Vacuum reaches a robot's suction tool through a stem that turns at up to 1,800°/s, while the 8 mm hose must not wind up; this part carries the hose connection round the stem, 300 a year. Take the middle of the stem's air groove as z = 0: the groove is 6 mm wide in a 17 h6 journal, and a shoulder and a circlip hold whatever runs there between z = ±13.1. Two sealed 6803 bearings, 17 × 26 × 5 mm, are available. The hose fitting has a G1/8 thread, 6 mm long, and a 14 mm hexagon. The air is 0.6 bar below atmosphere, the only force is the hose's light pull, and it must turn easily enough for the hose to hold it still, under splashes.

Rubbing seals would drag the hose round, so the sleeve runs on the two bearings and never touches the stem. Its 17.06 mm bore leaves a gap of 0.03 mm, which throttles the leak over 4.5 mm on each side of the groove.

It is 26 mm long, with a 5 mm deep bearing seat at each end. A 23 mm recess, 0.5 mm deeper, keeps it clear of the inner rings.

The round body is 30 mm across, 2 mm outside the bearings. On one side it grows into a flat boss, 20 mm from the axis, with G1/8 threaded 8 mm deep and a 6 mm passage to the groove. The thread passes between the bearing seats.

Because of the boss it is milled from 6061 block, and the bearing seats are bored to 25.98 mm JS6, so that the outer rings are pressed in.

The part in FreeCAD (millimetres):

```python
"""Swivel sleeve."""

import FreeCAD as App
import Part
from FreeCAD import Vector

G18 = 9.73
G18_DRILL = 8.8
LEAD_IN = 0.5
PRESS = 0.02  # the seats of the pressed bearings are this much under
STEM_BORE = 6
PORT_FLAT = 20
SWIVEL_D = 30
SWIVEL_L = 26
STEM_JOURNAL = 17
SWIVEL_SEAT = 26
SWIVEL_SEAT_L = 5
SWIVEL_GAP = 0.06
SWIVEL_RECESS = (23, 0.5)
DOWN = Vector(0, 0, -1)
UP = Vector(0, 0, 1)


def bored(shape, mouths, d, depth, lead_in=0):
    """Holes with a flat floor, or through ones."""
    for point, direction in mouths:
        shape = shape.cut(Part.makeCylinder(d / 2, depth, point, direction))
        if lead_in:
            shape = shape.cut(Part.makeCone(d / 2 + lead_in, d / 2, lead_in, point, direction))
    return shape


SLEEVE_PORT = (Vector(PORT_FLAT, 0, 0), Vector(-1, 0, 0))


def sleeve_outline(z):
    r = SWIVEL_D / 2
    corner = 3
    mid = corner * (1 - 0.5 ** 0.5)  # from the corner to the middle of its arc, in x and y
    a = Vector(0, -r, z)
    b = Vector(PORT_FLAT - corner, -r, z)
    c = Vector(PORT_FLAT, -r + corner, z)
    d = Vector(PORT_FLAT, r - corner, z)
    e = Vector(PORT_FLAT - corner, r, z)
    f = Vector(0, r, z)
    curves = [
        Part.LineSegment(a, b),
        Part.Arc(b, Vector(PORT_FLAT - mid, -r + mid, z), c),
        Part.LineSegment(c, d),
        Part.Arc(d, Vector(PORT_FLAT - mid, r - mid, z), e),
        Part.LineSegment(e, f),
        Part.Arc(f, Vector(-r, 0, z), a),
    ]
    return Part.Face(Part.Wire([curve.toShape() for curve in curves]))


sleeve = sleeve_outline(-SWIVEL_L / 2).extrude(Vector(0, 0, SWIVEL_L))
ends = [(Vector(0, 0, SWIVEL_L / 2), DOWN), (Vector(0, 0, -SWIVEL_L / 2), UP)]
sleeve = bored(sleeve, ends[:1], STEM_JOURNAL + SWIVEL_GAP, SWIVEL_L)
sleeve = bored(sleeve, ends, SWIVEL_SEAT - PRESS, SWIVEL_SEAT_L, LEAD_IN)
sleeve = bored(sleeve, ends, SWIVEL_RECESS[0], SWIVEL_SEAT_L + SWIVEL_RECESS[1])  # clear of the inner rings
sleeve = bored(sleeve, [SLEEVE_PORT], STEM_BORE, PORT_FLAT)
sleeve = bored(sleeve, [SLEEVE_PORT], G18_DRILL, 9.5)
sleeve = bored(sleeve, [SLEEVE_PORT], G18, 8)

result = sleeve
Part.show(result)
```
